- The on/off button of a pocket torch, pressed with a thin glove. It also keeps rain out of its hole.
- Datum: the button's axis, z = 0 on top of the circuit board, mm.
- Shell: a round hole, 10.1 across. Its inner rim, z 2.5, is a flat seat out to 12.2 across. The outer surface is at z 5.7.
- Board: flat and firm at z 0 round the switch, and fitted after this part.
- Switch: 5.1 square and 1.2 high, legs 6.5 across. Its plunger, 2 across, ends at z 2.5, moves 0.25 and takes 1.6 N.
- The whole press must stay below 5 N, and must never hold the switch down at rest.
- 50,000 a year.

Rain and a soft press both point to rubber. In silicone, one compression moulded piece is button, return spring and seal.

The cap is 9.8 mm across and domed, and its top stands 2.8 mm above the shell, where a gloved finger finds it. The skirt is 0.8 mm thick, so that it gives easily. Inside, a stem tapers from 3.5 to 3.1 mm and ends 0.2 mm above the plunger, so the switch is free at rest. The full press is 0.2 + 0.25 = 0.45 mm.

A flange, 12 mm across, is too wide for the hole, so the cap cannot be pulled out. It fills the 2.5 mm between seat and board, and a narrow lip below it stands 0.5 mm further down. The board squeezes this lip when it is fitted, which presses the flange against the shell and closes the way for water.

The model, in FreeCAD:

```python
"""Button cap. Here z = 0 lies 3.1 mm below the top of the board."""

import math

import FreeCAD as App
import Part
from FreeCAD import Vector

PLAY = 0.2
EDGE_R = 0.5
BUTTON_D = 9.8
BUTTON_RIM = 9.7
BUTTON_TOP = 11.6
FLANGE_D, FLANGE_W, FLANGE_Z, SQUEEZE = 12, 1.1, 5.6, 0.5  # the button's flange, whose foot the board squeezes
STEM_D, STEM_GAP, DOME_T = 3.5, 0.2, 0.8  # inside of the button
BOARD_Z, BOARD_T = 2.3, 0.8


def arc_middle(start, end, tangent):
    """Middle point of the arc that leaves start along tangent and reaches end."""
    dx, dz = end.x - start.x, end.z - start.z
    bulge = math.tan((math.atan2(tangent.z, tangent.x) - math.atan2(dz, dx)) / 2) / 2
    return Vector(start.x + dx / 2 - dz * bulge, 0, start.z + dz / 2 + dx * bulge)


radius, foot, rim, lip = BUTTON_D / 2, BOARD_Z + BOARD_T, BUTTON_RIM, (FLANGE_D - FLANGE_W) / 2
top, shoulder = Vector(0, 0, BUTTON_TOP), Vector(radius, 0, rim)
under_start = Vector(STEM_D / 2, 0, BUTTON_TOP - DOME_T - PLAY)
under_end = Vector(radius - DOME_T, 0, rim - DOME_T / 2)

dome = Part.Arc(top, arc_middle(top, shoulder, Vector(1, 0, 0)), shoulder).toShape()
side = Part.makePolygon([
    shoulder,
    Vector(radius, 0, FLANGE_Z),
    Vector(FLANGE_D / 2, 0, FLANGE_Z),
    Vector(FLANGE_D / 2, 0, foot),
    Vector(lip + PLAY, 0, foot - SQUEEZE),
    Vector(lip - PLAY, 0, foot - SQUEEZE),
    Vector(FLANGE_D / 2 - FLANGE_W, 0, foot),
    Vector(radius - DOME_T, 0, FLANGE_Z),
    under_end,
])
under = Part.Arc(under_end, arc_middle(under_start, under_end, Vector(1, 0, -0.25)), under_start).toShape()
stem = Part.makePolygon([
    under_start,
    Vector(STEM_D / 2 - PLAY, 0, FLANGE_Z + STEM_GAP),
    Vector(0, 0, FLANGE_Z + STEM_GAP),
    top,
])
profile = Part.Wire([dome] + side.Edges + [under] + stem.Edges)
cap = Part.Face(profile).revolve(Vector(0, 0, 0), Vector(0, 0, 1), 360)

rim_edges = [e for e in cap.Edges if all(abs(v.Z - rim) < 0.01 for v in e.Vertexes)]
cap = cap.makeFillet(EDGE_R, rim_edges)

result = cap
Part.show(result)
```
